- Keeps the lever tube of a mop wringer from sliding off the stub that carries it.
- Datum: the tube's axis and its lower end.
- Tube: 25.4 mm outside, 1.2 mm wall, painted steel. A 6.4 mm hole runs straight through it front to back, 25 mm from the end.
- Stub: fills the tube there and has a 6.4 mm hole in line with the tube's.
- Load: only along the tube, about 25 N when the wringer is lifted by its lever. The pull of the hand goes from tube to stub directly.
- The customer fits it from behind, by hand and without tools. It must also come off again.
- Always damp, with detergent.
- 30,000 a year, one to a wringer.

With 25 N to hold, a plastic peg is enough; what matters is that it cannot fall out. I join the peg to a C that snaps round the tube, in one polypropylene moulding, a material that bends repeatedly without cracking.

The peg is 5.8 mm across, 0.6 mm under the holes, so it passes through tube and stub even when they are slightly out of line. Its end is rounded to find the holes and stands 2.5 mm out at the front.

The C is 3.5 mm thick and 9 mm high, and wraps well past half of the tube. Its mouth is 19 mm wide, so each arm springs out by 3.2 mm to pass the 25.4 mm tube and then closes behind it. The arms' ends are round, to ride over the paint. The mould parts through the peg's axis.

CAD program (FreeCAD, mm):

```python
"""Clip. A C round the back of the tube, with a peg through tube and stub. Its arms spring 3.2 a side to go on.

The origin is on the tube's axis at the height of its holes, 25 above the tube's lower end; +Y points to the back.
"""

import math
import FreeCAD as App
import Part
from FreeCAD import Vector

DRAFT = 1
TUBE_D = 25.4
CLIP_H = 9
CLIP_T = 3.5
CLIP_GAP = 19
CLIP_PEG_D = 5.8

inner = TUBE_D / 2 + 0.02
outer = inner + CLIP_T
middle = inner + CLIP_T / 2
reach = math.degrees(math.asin((CLIP_GAP + CLIP_T) / (2 * inner + CLIP_T)))

origin = Vector(0, 0, 0)
up = Vector(0, 0, 1)
back = Vector(0, 1, 0)
half = CLIP_H / 2
inset = half * math.tan(math.radians(DRAFT))

# the rounded ends of the arms
tip_section = Part.Face(Part.makePolygon([
    Vector(middle, 0, -half),
    Vector(inner + inset, 0, -half),
    Vector(inner, 0, 0),
    Vector(inner + inset, 0, half),
    Vector(middle, 0, half),
    Vector(middle, 0, -half),
]))
tip = tip_section.revolve(Vector(middle, 0, 0), up, 180)
tip.rotate(origin, up, reach - 90)
other_tip = tip.rotated(origin, back, 180)

clip_section = Part.Face(Part.makePolygon([
    Vector(inner + inset, 0, -half),
    Vector(inner, 0, 0),
    Vector(inner + inset, 0, half),
    Vector(outer - inset, 0, half),
    Vector(outer, 0, 0),
    Vector(outer - inset, 0, -half),
    Vector(inner + inset, 0, -half),
]))
clip = clip_section.revolve(origin, up, 360 - 2 * reach)
clip.rotate(origin, up, reach - 90)

p1 = Vector(0, -inner - 2.5, 0)
p2 = Vector(CLIP_PEG_D / 2 - 2.5, -inner - 2.5, 0)
p3 = Vector(CLIP_PEG_D / 2, -inner, 0)
p4 = Vector(CLIP_PEG_D / 2, inner + 1, 0)
p5 = Vector(0, inner + 1, 0)
bend = 2.5 * math.sqrt(0.5)
p_arc = Vector(CLIP_PEG_D / 2 - 2.5 + bend, -inner - bend, 0)

peg_section = Part.Face(Part.Wire([
    Part.LineSegment(p1, p2).toShape(),
    Part.Arc(p2, p_arc, p3).toShape(),
    Part.LineSegment(p3, p4).toShape(),
    Part.LineSegment(p4, p5).toShape(),
    Part.LineSegment(p5, p1).toShape(),
]))
peg = peg_section.revolve(origin, back, 360)

result = clip.multiFuse([tip, other_tip, peg]).removeSplitter()
Part.show(result)
```
